- End unit of a quadcopter's arm: holds motor, rotor bearings and a lamp, and is the landing foot.
- Datum: on the floor under the rotor's axis; x outward, z up.
- Arm: 3 mm square rod, axis at z = 36.5, ending at x = -27.
- Motor: 7 x 20 mm, upright at x = -11.45, front face at z = 31. Its pinion, 3.8 mm across, goes in with it from above.
- Two bushes, 4 mm across and 3 long; their 5 mm flanges bear at z = 30 and z = 47.5.
- Gear wheel: 20.2 mm across, z = 26.2 to 27.8.
- Lamp: 3 mm with a 3.8 mm flange, shining down; its lead and plug are already on.
- Motor cover: seats at z = 43, with a 1.7 x 5 screw at x = -25. Its lip holds the motor down, and its eye, 7 mm across, goes round the top of the rotor's bearing tube from z = 46.5.
- Loads: 14 N on the foot; 25 N sideways at z = 60 in a blade strike.
- 400,000 a year.

Gear mesh comes first: motor and shaft must keep their 11.45 mm. I mould the pod in ABS and let one mould half form the motor's and upper bush's seats. The lower bush's seat comes from the other half and lies nearest the wheel, so a shift between the halves moves the wheel 19 / 14.5 = 1.3 times as far. The mesh bears centres 0.1 mm off, bush play included, so tapered locks must hold the halves within 0.03 mm.

Four ribs grip the motor 0.08 mm tight above a ledge at z = 31, whose 4.6 mm hole passes the pinion. The bushes press into a tube 7.4 mm across at its foot. A strike puts 25 x 28.5 / 14.5 = 49 N on the upper one, so a web ties the tube to the motor barrel and three spokes tie it to a ring above the wheel.

That ring runs down on the outer side as a curved shield, which is both foot and gear guard. It clears the wheel by 0.6 mm. Windows lighten it and leave a 5 mm post in the middle.

The arm's socket is 10.5 mm deep and closed all round for glue. The lamp's slot is open at the rim, so lead and plug drop in together. Two slides open the windows and a third cores the socket.

CAD program (CadQuery, mm):

```python
"""Pod."""

import math
import cadquery as cq

ROTOR_R = 120
DRAFT = 1
WALL = 1.2
PRESS = 0.08
LEAD_IN = 0.3
GLUE = 0.1
ARM, ARM_Z, ARM_FROM, ARM_L = 3, 36.5, 5, 88
ARM_UNDER = ARM_Z - ARM / 2
MODULE = 0.3
PINION_TEETH = 10
WHEEL_TEETH = 66
BACKLASH = 0.05
MOTOR_X = -(MODULE * (PINION_TEETH + WHEEL_TEETH) / 2 + BACKLASH)
MOTOR_D = 7
POD_Z, POD_TOP, POD_W = 30, 43, 9.2
POD_NOSE_X, POD_NOSE, POD_BOX_X = -37.5, 5.8, -27
POCKET_X, POCKET_W = (-26, -16.2), 6.9
NOSE_CORE_X, NOSE_CORE_W = (-32, -27.5), 2.6
MOTOR_Z, RIB_W, PINION_WAY = POD_Z + 1, 0.6, 4.6
TUBE_D, TUBE_TOP, TUBE_BORE = 7.4, 47.5, 3.2
WEB_W, WEB_TOP = 1.6, 42
GUARD_R, GUARD_T, GUARD_TOP, GUARD_ROOT, SPOKE_W, SPOKE_ROOT = 12.3, 1.7, 32.5, 4.3, 1.7, 4.3
FOOT_R, FOOT_H, FOOT_LIP = 12.9, 2.5, 0.3
LEG_EDGE = [(-10.5, POD_Z), (-2.5, 19), (1, 10), (4.5, 0)]
LEG_POST, LEG_WINDOW = 5, [(3, 27), (4.5, 14), (8, 4)]
MOTOR_WINDOW, TUBE_WINDOW, WINDOW_Z = 3.6, 2, (34.5, 40.5)
LAMP_AT = (-20.8, -1.2)
LAMP_D = 3
LAMP_FLANGE = (3.8, 1)
LAMP_DROP = 2
SLOT_W, SLOT_Z = 2, 37.5  # open at the pod's rim, so that the lamp drops in with its lead and plug on
KEEPER_GAP, KEEPER_T, KEEPER_OUT = 3.6, 1, 1.6  # two ribs that guard this lead
COVER_T = 1.2
COVER_SCREW_X = -25
BUSH_D = 4
BUSH_L = 3
BUSH_SEAT, BUSH_PRESS = BUSH_L + 0.1, 0.06
SCREW = (1.7, 5)
PILOT = 1.35
BOSS_D = 3.8


def lean(angle):
    return math.tan(math.radians(angle))


def block(x0, x1, y0, y1, z, height, angle=DRAFT):
    """A drafted block on the rectangle x0 to x1, y0 to y1 at level z. It widens if the angle is negative."""
    if angle < 0:
        grow = abs(height) * lean(-angle)
        return block(x0 - grow, x1 + grow, y0 - grow, y1 + grow, z + height, -height, -angle)
    return (
        cq.Workplane("XY", origin=((x0 + x1) / 2, (y0 + y1) / 2, z))
        .rect(x1 - x0, y1 - y0)
        .extrude(height, taper=angle)
    )


def turned_body(*profile):
    """The profile of (radius, height) points, revolved about z."""
    return cq.Workplane("XZ").polyline(profile).close().revolve(360, (0, 0, 0), (0, 1, 0))


def seat(d, z, depth, lead=LEAD_IN, taper=False):
    """A bore from level z with a lead-in; it goes down if depth is negative. With taper it has draft, and d is its size at the floor."""
    way = math.copysign(1, depth)
    mouth = d / 2 + (abs(depth) * lean(DRAFT * 0.55) if taper else 0)
    return turned_body((0, z), (mouth + lead, z), (mouth, z + way * lead), (d / 2, z + depth), (0, z + depth))


def guard_radius(z):
    return FOOT_R + (GUARD_R - FOOT_R) * z / GUARD_TOP


def pod_underside():
    """The pod's lower edge seen from the side, from the nose to the foot."""
    return [(POD_NOSE_X, ARM_Z - POD_NOSE / 2), (POD_BOX_X, POD_Z), *LEG_EDGE]


def arm_socket(mouth_x, floor_x):
    """A square socket for the arm, shut all round, with draft and a lead-in. The arm stops on its floor, and epoxy fills the gap."""
    size = ARM + GLUE / 2
    mouth = size + 2 * abs(floor_x - mouth_x) * lean(DRAFT * 0.55)
    lead = math.copysign(LEAD_IN, floor_x - mouth_x)
    return (
        cq.Workplane("YZ", origin=(mouth_x, 0, ARM_Z))
        .rect(mouth + LEAD_IN, mouth + LEAD_IN)
        .workplane(offset=lead)
        .rect(mouth, mouth)
        .workplane(offset=floor_x - mouth_x - lead)
        .rect(size, size)
        .loft(ruled=True)
    )


def pod_socket():
    return arm_socket(POD_NOSE_X, ARM_FROM + ARM_L - ROTOR_R)


def pod_windows():
    """What is open through the pod's -y side: leg, motor barrel and bearing tube."""
    far = 2 * FOOT_R
    windows = (
        cq.Workplane("XZ", origin=(0, -LEG_POST / 2, 0))
        .polyline([*LEG_WINDOW, (far, LEG_WINDOW[-1][1]), (far, LEG_WINDOW[0][1])])
        .close()
        .extrude(far)
        .edges("|Y")
        .filter(lambda e: e.Center().x < FOOT_R)
        .fillet(1.2)
    )
    for x, width in ((MOTOR_X, MOTOR_WINDOW), (0, TUBE_WINDOW)):
        slot = (
            cq.Workplane("XZ", origin=(x, 0, sum(WINDOW_Z) / 2))
            .rect(width, WINDOW_Z[1] - WINDOW_Z[0])
            .extrude(far + LEG_POST / 2)
            .edges("|Y")
            .fillet(0.6)
        )
        windows = windows.union(slot)
    return windows


def motor_seat():
    """A bore with draft, in which four straight ribs hold the motor upright."""
    ribs = (
        cq.Workplane("XY", origin=(0, 0, MOTOR_Z))
        .polarArray(MOTOR_D / 2, 45, 360, 4)
        .rect(1, RIB_W)
        .extrude(POD_TOP - MOTOR_Z - 0.6)
        .cut(seat(MOTOR_D - PRESS, POD_TOP - 0.6, MOTOR_Z - POD_TOP))
    )
    bore = seat(MOTOR_D + 0.04, POD_TOP, MOTOR_Z - POD_TOP, 0.1, taper=True)
    return bore.cut(ribs).translate((MOTOR_X, 0, 0))


def pod_bores_from_above():
    """Motor seat, upper bush seat, the tube's bore, the pocket round the cover's boss, the lamp's seat and slot, and the screw's pilot."""
    half, floor, (x, y) = POCKET_W / 2, POD_Z + WALL, LAMP_AT
    boss = turned_body((0, floor), (BOSS_D / 2 + 0.15, floor), (BOSS_D / 2, POD_TOP), (0, POD_TOP)).translate((COVER_SCREW_X, 0, 0))
    return [motor_seat(),
            seat(BUSH_D - BUSH_PRESS, TUBE_TOP, -BUSH_SEAT),
            turned_body((0, POD_Z + BUSH_SEAT), (TUBE_BORE / 2 - 0.2, POD_Z + BUSH_SEAT), (TUBE_BORE / 2, TUBE_TOP - BUSH_SEAT), (0, TUBE_TOP - BUSH_SEAT)),
            block(*POCKET_X, -half, half, POD_TOP, floor - POD_TOP, DRAFT * 0.6).cut(boss),
            seat(LAMP_FLANGE[0] + GLUE, floor, -LAMP_DROP, 0.1).translate((x, y, 0)),
            block(x - SLOT_W / 2, x + SLOT_W / 2, -POD_W / 2 - 1, y, SLOT_Z, POD_TOP - SLOT_Z, -DRAFT),
            seat(PILOT - 0.05, POD_TOP, COVER_T - SCREW[1] - 0.6, 0.2, taper=True).translate((COVER_SCREW_X, 0, 0))]


def pod_bores_from_below():
    """Lower bush seat, the pinion's way, the lamp's hole, and the cores under the cover's boss and the arm's socket."""
    return [seat(BUSH_D - BUSH_PRESS, POD_Z, BUSH_SEAT),
            cq.Workplane("XY", origin=(MOTOR_X, 0, POD_Z)).circle(PINION_WAY / 2).extrude(MOTOR_Z - POD_Z),
            cq.Workplane("XY", origin=(*LAMP_AT, POD_Z - LAMP_DROP)).circle((LAMP_D + GLUE) / 2).extrude(WALL),
            seat(1.5, POD_Z, ARM_Z - POD_Z, 0.1, taper=True).translate((COVER_SCREW_X, 0, 0)),
            block(*NOSE_CORE_X, -NOSE_CORE_W / 2, NOSE_CORE_W / 2, ARM_UNDER - WALL - 0.2, POD_Z - ARM_UNDER, -DRAFT)]


def make_pod():
    box = (
        cq.Workplane("XY", origin=(0, 0, POD_Z))
        .moveTo(MOTOR_X, POD_W / 2)
        .lineTo(POD_BOX_X, POD_W / 2)
        .lineTo(POD_NOSE_X, POD_NOSE / 2)
        .lineTo(POD_NOSE_X, -POD_NOSE / 2)
        .lineTo(POD_BOX_X, -POD_W / 2)
        .lineTo(MOTOR_X, -POD_W / 2)
        .threePointArc((MOTOR_X + POD_W / 2, 0), (MOTOR_X, POD_W / 2))
        .close()
        .extrude(POD_TOP - POD_Z, taper=DRAFT)
    )
    inside, root = guard_radius(POD_Z) - GUARD_T, POD_Z + GUARD_ROOT
    guard = turned_body((FOOT_R - WALL, 0), (FOOT_R + FOOT_LIP, 0), (FOOT_R + FOOT_LIP - 0.05, FOOT_H - 1), (guard_radius(FOOT_H), FOOT_H),
                        (guard_radius(root), root), (inside + GUARD_ROOT * lean(DRAFT), root), (inside, POD_Z))
    spoke = block(0, GUARD_R - WALL / 2, -SPOKE_W / 2, SPOKE_W / 2, POD_Z, SPOKE_ROOT).cut(
        cq.Workplane("XZ")
        .polyline([(TUBE_D / 2, POD_Z + SPOKE_ROOT), (inside - 0.5, GUARD_TOP), (GUARD_R, GUARD_TOP), (GUARD_R, POD_Z + SPOKE_ROOT)])
        .close()
        .extrude(WALL, both=True)
    )
    windows, bores = pod_windows(), pod_bores_from_above() + pod_bores_from_below()
    keeper = block(-KEEPER_T / 2 - 0.1, KEEPER_T / 2 + 0.1, -POD_W / 2 - KEEPER_OUT, -POD_W / 2 + WALL / 2, POD_Z, POD_TOP - POD_Z, DRAFT * 0.55)
    holder_r = (LAMP_FLANGE[0] + GLUE) / 2 + 0.9
    holder = turned_body((0, POD_Z - LAMP_DROP), (holder_r - 0.05, POD_Z - LAMP_DROP), (holder_r, POD_Z), (0, POD_Z))

    # Gear guard, deeper where it meets the motor barrel, with its spokes and the leg
    pod = guard.cut(
        cq.Workplane("XZ")
        .polyline([(MOTOR_X + 1, root), (MOTOR_X + 6, GUARD_TOP), (FOOT_R, GUARD_TOP), (FOOT_R, root)])
        .close()
        .extrude(FOOT_R, both=True)
    )
    for angle in (-90, 0, 90):
        pod = pod.union(spoke.rotate((0, 0, 0), (0, 0, 1), angle))

    # Bearing tube, box with the motor barrel, and the web between them
    tube_top_r = TUBE_D / 2 - (TUBE_TOP - POD_Z) * lean(DRAFT)
    pod = (
        pod.union(turned_body((0, POD_Z), (TUBE_D / 2, POD_Z), (tube_top_r, TUBE_TOP), (0, TUBE_TOP)))
        .union(box)
        .union(block(MOTOR_X, 0, -WEB_W / 2, WEB_W / 2, POD_Z, WEB_TOP - POD_Z))
    )

    # Outline from the side
    for outline in (
        [*pod_underside(), (POD_NOSE_X, 0)],
        [(POD_NOSE_X, ARM_Z + POD_NOSE / 2), (POD_BOX_X, POD_TOP), (POD_NOSE_X, POD_TOP)],
    ):
        pod = pod.cut(cq.Workplane("XZ").polyline(outline).close().extrude(2 * FOOT_R, both=True))

    # The lamp's holder, and the ribs beside its lead
    pod = pod.union(holder.translate((*LAMP_AT, 0)))
    for side in (-1, 1):
        pod = pod.union(keeper.translate((LAMP_AT[0] + side * (KEEPER_GAP + KEEPER_T) / 2, 0, 0)))

    # Seats, windows and the arm's socket
    for cutter in bores:
        pod = pod.cut(cutter)
    return pod.cut(windows).cut(windows.mirror("XZ")).cut(pod_socket())


result = make_pod()
```
